At the tail of a spraying robot's forearm, a cover protects the electronics from glaze mist, wash water and knocks; 24 a year are needed. It closes on a flat plate 300 mm wide and 176 mm high, and from that plate's middle it must clear a 90 × 80 mm circuit board centred 80 mm right and 15 mm up, leads that arch 70 mm out, and a stack of up to six trim weights, each 72 × 44 × 12.7 mm, centred 76 mm left and 38 mm up, with 8 mm screw heads on top. Four M8 nuts, 15 mm across their corners and 6.8 mm high, also stand on the plate, 25 mm to each side, two of them 59.5 mm up and two 31.5 mm down. Its outer face carries a 116 × 50 mm name plate.

The trim weights set the depth: six of them with their screw heads stand 84 mm high. The cover is 104 mm deep with a 5 mm wall, which leaves 99 mm inside.

Its sides taper from 268 × 146 mm at the foot to 254 × 132 mm at the face. This is generous draft, so the pattern leaves the sand easily, and with the gasket under the flange the top weight still clears the upper wall by 2.7 mm. The two upper nuts would clear a plain wall by only 0.6 mm, and a sand casting can stray by more, so the cover might not seat. A recess inside the wall at each of them, 1.5 mm deep, 20 mm wide and 12 mm high from the joint, makes that 2.1 mm and leaves 3.9 mm of wall; it has 4° of draft, like the walls. A 6 mm flange covers the whole plate and takes eight M5 screws, set outside the walls where a key reaches them.

Sand casting in A356 gives a deep shell without seams for water to find, and a wall that stands a knock. Two dozen a year justify a simple pattern, but no press tool. A bare joint with its face left as cast would let wash water in. So the pattern has 2 mm of stock on that face, which is milled flat to the 6 mm flange, and a 1.5 mm rubber gasket goes under it, 300 × 176 mm with a 260 × 140 mm opening and holes for the eight screws. These are M5 × 12, and reach 4.5 mm into the plate. The joint still needs a test with wash water. The flat face seats the name plate, and besides the joint only the screw holes are machined.

The model, in build123d:

```python
"""Rear cover."""

from build123d import *

THREADS = {
    "M3": (3, 0.5, 2.5, 3.4), "M4": (4, 0.7, 3.3, 4.5), "M5": (5, 0.8, 4.2, 5.5), "M6": (6, 1, 5, 6.6),
    "M8": (8, 1.25, 6.8, 9), "M10": (10, 1.5, 8.5, 11), "M12": (12, 1.75, 10.2, 13.5), "M20": (20, 2.5, 17.5, 22),
    "M10x0.75": (10, 0.75, 9.2, 10.5), "M14x1.5": (14, 1.5, 12.5, 15), "M16x1.5": (16, 1.5, 14.5, 17),
    "M18x1.5": (18, 1.5, 16.5, 19), "M32x1.5": (32, 1.5, 30.5, 33), "M80x2": (80, 2, 78, 81), "3/4-16": (19.05, 1.588, 17.5, 20),
    "G1/8": (9.73, 0.907, 8.8, 10), "G1/4": (13.16, 1.337, 11.8, 13.5), "G3/8": (16.66, 1.337, 15, 17), "G1/2": (20.96, 1.814, 19, 21.5),
}
COVER_W = 300
COVER_H = 176
COVER_FLANGE = 6  # milled flat from 2 mm of stock; a 1.5 mm rubber gasket goes under it
COVER_DEPTH = 104
COVER_WALL = 5
COVER_FOOT, COVER_FACE = (268, 146), (254, 132)
COVER_SCREWS = [(x, z) for x in (-142, 142) for z in (-57, 57)] + [(x, z) for x in (-66, 66) for z in (-81, 81)]
UPPER_NUTS = [(-25, 59.5), (25, 59.5)]
NUT_RECESS, RECESS_H, RECESS_DRAFT = 20, 12, 4  # a square about each upper nut, which cuts 1.5 mm into the wall
UP = (0, 0, 1)
RIGHT = (1, 0, 0)
BELOW = (Align.CENTER, Align.CENTER, Align.MAX)


def facing(at, way, across=None):
    """A place whose z points out of the work along way."""
    return Location(Plane(origin=at, z_dir=way, x_dir=across or (UP if abs(way[0]) > 0.9 else RIGHT)))


def spots(way, level, points):
    """Places on the face at level that looks along way; points are the two other coordinates."""
    axis = [abs(v) for v in way].index(1)
    return [facing((*p[:axis], level, *p[axis:]), way) for p in points]


def drill(places, d, depth, point=False):
    with Locations(*places):
        Cylinder(d / 2, depth, align=BELOW, mode=Mode.SUBTRACT)
    if point:
        with Locations(*[place * Pos(0, 0, -depth) for place in places]):
            Cone(0, d / 2, 0.3 * d, align=BELOW, mode=Mode.SUBTRACT)


def clear(places, size, depth):
    drill(places, THREADS[size][3], depth)


def plate(length, width, thickness, corner=3):
    with BuildSketch(mode=Mode.PRIVATE) as outline:
        RectangleRounded(length, width, corner)
    extrude(outline.sketch, thickness)


def cover_body(wall, start):
    (w0, h0), (w1, h1) = COVER_FOOT, COVER_FACE
    with BuildPart() as body:
        for z, w, h in ((start, w0, h0), (COVER_DEPTH - wall, w1, h1)):
            with BuildSketch(Plane.XY.offset(z)):
                Rectangle(w - 2 * wall, h - 2 * wall)
        loft(ruled=True)
        fillet([e for e in body.edges() if e.center().Z > start + 1], 3)
    return body.part


with BuildPart() as cover:
    plate(COVER_W, COVER_H, COVER_FLANGE)
    add(cover_body(0, COVER_FLANGE))
    fillet(cover.faces().filter_by(Axis.Z).sort_by(Axis.Z)[1].inner_wires()[0].edges(), 2)
    add(cover_body(COVER_WALL, 0), mode=Mode.SUBTRACT)
    with BuildSketch():
        with Locations(*UPPER_NUTS):
            Rectangle(NUT_RECESS, NUT_RECESS)
    extrude(amount=RECESS_H, taper=RECESS_DRAFT, mode=Mode.SUBTRACT)
    clear(spots(UP, COVER_FLANGE, COVER_SCREWS), "M5", COVER_FLANGE)

result = cover.part
```
